A reusable tub holds 96 pipette tips on an exchangeable plate; this is the plate. Heights are from the tub's supports, z 0; x and y from its centre.

- Supports: partitions along x 0 and y 0; wall ribs at x ±45 and y ±27.
- Tub walls inside: 117.9 × 78.9 mm at z 0, 118.4 × 79.4 mm at the rim, z 9.
- A lip inside each end rim, 24 mm wide, 0.25 mm deep, underside at z 7.5, must hold the plate down.
- Tips: 8 × 12, pitch 9 ± 0.1 mm; barrel 5.6 mm, shoulder 6.6 mm with 45° underside. They reach 45.7 mm below the shoulder and 12.8 mm above.
- Tub floor z −40.7, lid z 23.6; keep tips 2 mm and 1 mm clear.
- 160 N along twelve tips; sag under 0.5 mm.
- One hand releases and lifts it, at most 10 N per finger.
- Autoclaved at 121 °C; 500,000 a year.

Stiffness comes from depth: a 1.8 mm plate on a skirt and 1 mm ribs, 9 mm deep in all, with the ribs between the rows of holes. The ribs at x 0 and y 0 stand on the partitions. Holes are 5.8 mm, countersunk at 90° to 7.2 mm, so each tip centres itself with its shoulder at z 8.7. That leaves 3.7 mm under the points and 2.1 mm over the rims.

The end play is 0.26 mm a side, more than the lip's depth, so a rigid hook could slip out. Each hook is on a tab with a 1 mm thick U as its spring, moulded about 0.46 mm further out than the wall allows. It presses outward, under the lip, as long as the spring keeps its preload. Polypropylene held bent at 121 °C loses most of it, and then a push that shifts the plate by its 0.26 mm end play can bring one hook out from under the 0.25 mm lip. So the plate must be autoclaved out of the tub, with its springs free. The tabs rise 5.5 mm above the plate for thumb and finger, and bumpers protect the springs from overbending. I estimate 7 N at the bumpers, to be tested.

Injection moulded polypropylene gives the spring and stands the autoclave. Everything draws straight, without side cores.

The model, in FreeCAD:

```python
"""Deck."""

import math

import FreeCAD as App
import Part
from FreeCAD import Vector

PITCH, COLUMNS, ROWS = 9, 12, 8                   # pitch 9, for multichannel pipettes
RIB_DRAFT = 0.5
RIB_R = 0.3
BASE_L = 121
BASE_WALL = 1.3
LIP_H = 1.5
DECK_L, DECK_W, DECK_H, DECK_CORNER = 117.4, 78.4, 9, 5
DECK_T, SKIRT, DECK_RIB, DECK_DRAFT = 1.8, 1.5, 1, 2
HOLE_D = 5.8                                      # clears the tip's 5.6 mm barrel
SEAT_D = 7.2                                      # a 90 degree countersink leads the tip in and centres it
NOTCH_X, NOTCH_W = 54.6, 4 * PITCH - DECK_RIB
TAB_W, TAB_T, TAB_X, TAB_RISE, TAB_R = 26, 1.3, 58.6, 5.5, 1.5
SPRING_T, PINCH = 1, 11                           # the U under each tab, and its swing in degrees
BUMPER_Y = 12                                     # ribs that end a tab's travel
HOOK_W, HOOK_RAMP, HOOK_LAND = 22, 2.7, 0.4
HOOK_PLAY = 0.8                                   # under the lip: the hook rises as the U bends
HOOK_PRESS = 0.4                                  # preload: keeps the hook against the wall, under its lip
HOOK_Z = DECK_H - LIP_H - HOOK_PLAY
HOOK_X = BASE_L / 2 - BASE_WALL + HOOK_PRESS
HOLES = [(PITCH * (c - (COLUMNS - 1) / 2), PITCH * (r - (ROWS - 1) / 2))
         for r in range(ROWS) for c in range(COLUMNS)]


def lean(height, degrees):
    return height * math.tan(math.radians(degrees))


def rectangle(length, width, x=0, y=0, z=0):
    """Corners of a rectangle centred on x, y, counterclockwise."""
    return [Vector(x + i * length / 2, y + j * width / 2, z)
            for i, j in ((-1, -1), (1, -1), (1, 1), (-1, 1))]


def inset(points, distance):
    """A counterclockwise outline with each side moved in."""
    moved = []
    for before, p, after in zip(points[-1:] + points[:-1], points, points[1:] + points[:1]):
        a, b = (p - before).normalize(), (after - p).normalize()
        moved.append(p + (b - a) * (distance / a.cross(b).z))
    return moved


def drafted(points, height, degrees):
    """A prism that stands on a counterclockwise outline, with its sides leaning in."""
    upper = [p + Vector(0, 0, height) for p in inset(points, lean(height, degrees))]
    outlines = [points, upper]
    for i in range(len(points)):
        outlines.append([points[i - 1], points[i], upper[i], upper[i - 1]])
    faces = [Part.Face(Part.makePolygon(o + o[:1])) for o in outlines]
    return Part.makeSolid(Part.makeShell(faces))


def prism(points, direction):
    return Part.Face(Part.makePolygon(points + points[:1])).extrude(direction)


def deck_notches():
    """The room for a spring tab at each end of the deck."""
    return [drafted(rectangle(PITCH, NOTCH_W, side * (NOTCH_X + PITCH / 2)), DECK_H, -RIB_DRAFT)
            for side in (-1, 1)]


under, top = DECK_H - DECK_T, DECK_H + TAB_RISE
x, y = DECK_L / 2, DECK_W / 2
plan = [Vector(*p) for p in (
    (x, DECK_CORNER - y), (x, y - DECK_CORNER), (x - DECK_CORNER, y), (DECK_CORNER - x, y),
    (-x, y - DECK_CORNER), (-x, DECK_CORNER - y), (DECK_CORNER - x, -y), (x - DECK_CORNER, -y))]
deck = drafted(plan, DECK_H, DECK_DRAFT)

# Pockets between the skirt and the ribs
ribs = [drafted(rectangle(DECK_RIB, DECK_W, x=PITCH * i), under, -RIB_DRAFT)
        for i in range(1 - COLUMNS // 2, COLUMNS // 2)]
ribs += [drafted(rectangle(DECK_L, DECK_RIB, y=2 * PITCH * i), under, -RIB_DRAFT)
         for i in range(1 - ROWS // 4, ROWS // 4)]
pockets = []
for pocket in drafted(inset(plan, SKIRT), under, RIB_DRAFT).cut(ribs).Solids:
    edges = [e for e in pocket.Edges if e.CenterOfMass.z > under - 0.001]
    pockets.append(pocket.makeFillet(RIB_R, edges))
deck = deck.cut(pockets).cut(deck_notches())

# U-shaped spring tabs with their hooks and bumpers
slope, knee = lean(DECK_H, RIB_DRAFT), HOOK_Z - HOOK_RAMP
back = TAB_X - TAB_T
bend = prism([Vector(x, -TAB_W, z) for x, z in (
    (NOTCH_X - SPRING_T, 0), (back + SPRING_T - 2 * slope, 0), (back + SPRING_T - slope, knee),
    (TAB_X, knee + TAB_T), (TAB_X - slope, top), (back + slope, top), (back - slope, SPRING_T),
    (NOTCH_X - lean(SPRING_T, RIB_DRAFT), SPRING_T), (NOTCH_X - slope, DECK_H),
    (NOTCH_X - SPRING_T - slope, DECK_H))], Vector(0, 2 * TAB_W, 0))
bend = bend.makeFillet(SPRING_T / 2, [e for e in bend.Edges
                                      if abs(e.CenterOfMass.z - SPRING_T) < 0.001 and e.Length > TAB_W])

# The U is as wide as the hook
half = [(HOOK_W / 2 - lean(knee, RIB_DRAFT), 0), (HOOK_W / 2, knee), (TAB_W / 2, knee),
        (TAB_W / 2 - lean(top - knee, RIB_DRAFT), top)]
face = prism([Vector(0, y, z) for y, z in half] + [Vector(0, -y, z) for y, z in reversed(half)],
             Vector(DECK_L, 0, 0))
face = face.makeFillet(TAB_R, [e for e in face.Edges
                               if abs(e.CenterOfMass.z - top) < 0.001 and e.Length > TAB_W])

hook = prism([Vector(x, -HOOK_W / 2, z) for x, z in (
    (back + SPRING_T - slope, knee), (HOOK_X, HOOK_Z - HOOK_LAND), (HOOK_X, HOOK_Z),
    (TAB_X - TAB_T / 2, HOOK_Z))], Vector(0, HOOK_W, 0))

reach = back - lean(DECK_H - SPRING_T, PINCH) - NOTCH_X
bumper_l = reach + SPRING_T / 2
bumpers = [drafted(rectangle(bumper_l, DECK_RIB, NOTCH_X - SPRING_T / 2 + bumper_l / 2, y, knee),
                   DECK_H - knee, RIB_DRAFT)
           for y in (-BUMPER_Y, BUMPER_Y)]

tab = bend.common(face).fuse([hook] + bumpers).removeSplitter()
deck = deck.fuse([tab, tab.mirror(Vector(0, 0, 0), Vector(1, 0, 0))]).removeSplitter()

seat_h = (SEAT_D - HOLE_D) / 2
hole = Part.makeCylinder(HOLE_D / 2, DECK_H - seat_h).fuse(
    Part.makeCone(HOLE_D / 2, SEAT_D / 2, seat_h, Vector(0, 0, DECK_H - seat_h)))
deck = deck.cut([hole.translated(Vector(x, y, 0)) for x, y in HOLES])

result = deck
Part.show(result)
```
